Behind each stern lifting bracket of a 70 kg boat, the transom is just 3 mm of ASA. We need a piece inside it that takes the bracket's two M5 screws of stainless steel and spreads their pull.

The screws are level, 17 mm apart. Take the midpoint between them on the transom's inner face as datum. They come in at 2.7° to the square of that face, in the vertical plane, sloping down as they go forward, and reach 6.6 mm past it. The hull's rim is 11 mm above. About 75 mm below, the wall rounds into the roof of a tunnel.

When two people lift the loaded boat, the pair of screws pulls aft with 400 N and carries 180 N upwards. Count on double for a jerk. The space is closed, damp and out of reach after assembly. Yearly need: 200.

Since nobody can hold a nut here later, the thread belongs in the piece itself. Plate of 5052 aluminium, 6.35 mm thick, uses nearly all of the screws' reach and gives M5 almost eight turns. It is cut by laser and tapped. In the damp, stainless screws would corrode an aluminium thread, so they go in with sealant on their threads.

The wall is weak, so the plate covers as much of its height as it can: from 10 mm above the screws, 1 mm under the rim, to 70 below, short of the rounding. It is 70 mm wide. The screws sit only 10 mm below its top edge, so the jerk load of 800 N presses on about the upper 30 mm and not on the whole face: on average 0.38 MPa there, and 0.76 MPa at the edge, which ASA bears easily. The tall plate also carries the upward pull down into the wall by its bonded face.

The two holes are drilled along the screws' own direction, 2.7° off square, so that the screws start straight in their threads. Corners are rounded to 8 mm.

CAD program (build123d, mm):

```python
"""Eye pad, behind a stern lifting bracket (the eye).

The origin lies 0.3 mm above the brief's datum: x to port, y up the transom, z forward from its inner face.
The face at z = 0 is bonded to the wall.
"""

import math
from build123d import *

AHEAD = (1, 0, 0)
ASTERN = (-1, 0, 0)
PORT = (0, 1, 0)
SIDES = (1, -1)


def tan(degrees):
    return math.tan(math.radians(degrees))


def facing(point, way, across=None):
    """The place at point whose z axis lies along way."""
    return Plane(point, x_dir=across, z_dir=way).location


WALL = 3
STEEP_DRAFT = 1.2
HULL_TOP = 205
TRANSOM_X = 3
STERN_X = -2
STERN_LEAN = 1.5
STERN_KNUCKLE = 208
LAP_Z = 194
STERN_LAP = Location((STERN_X - (STERN_KNUCKLE - LAP_Z) * tan(STERN_LEAN), 0, LAP_Z), (0, STERN_LEAN, 0))
TRANSOM = Location((TRANSOM_X, 0, HULL_TOP), (0, -STEEP_DRAFT, 0))
EYE_Y = 220
EYE_HOLES = (17, 34)
EYE_SCREWS = [STERN_LAP * facing((0, s * (EYE_Y - y), 0), ASTERN) for s in SIDES for y in EYE_HOLES]
EYE_PAD = (70, 80, 6.35)  # doubles the transom from the hull's rim down to the tunnel's roof
EYE_PADS = [TRANSOM * facing((WALL, s * (EYE_Y - sum(EYE_HOLES) / 2), LAP_Z - HULL_TOP), AHEAD, PORT) for s in SIDES]


def post(places, d, z0, z1, mode=Mode.ADD):
    """A cylinder from z0 to z1 along the axis of each place."""
    with Locations(*places):
        with Locations((0, 0, (z0 + z1) / 2)):
            Cylinder(d / 2, abs(z1 - z0), mode=mode)


def bore(places, d, z0, z1):
    post(places, d, z0, z1, Mode.SUBTRACT)


EYE_PAD_HOLES = [EYE_PADS[0].inverse() * p for p in EYE_SCREWS[:2]]

with BuildPart() as pad:
    with BuildSketch():
        with Locations((0, HULL_TOP - 1 - LAP_Z - EYE_PAD[1] / 2)):
            RectangleRounded(*EYE_PAD[:2], 8)
    extrude(amount=EYE_PAD[2])
    bore(EYE_PAD_HOLES, 5, -20, 0)

result = pad.part
```
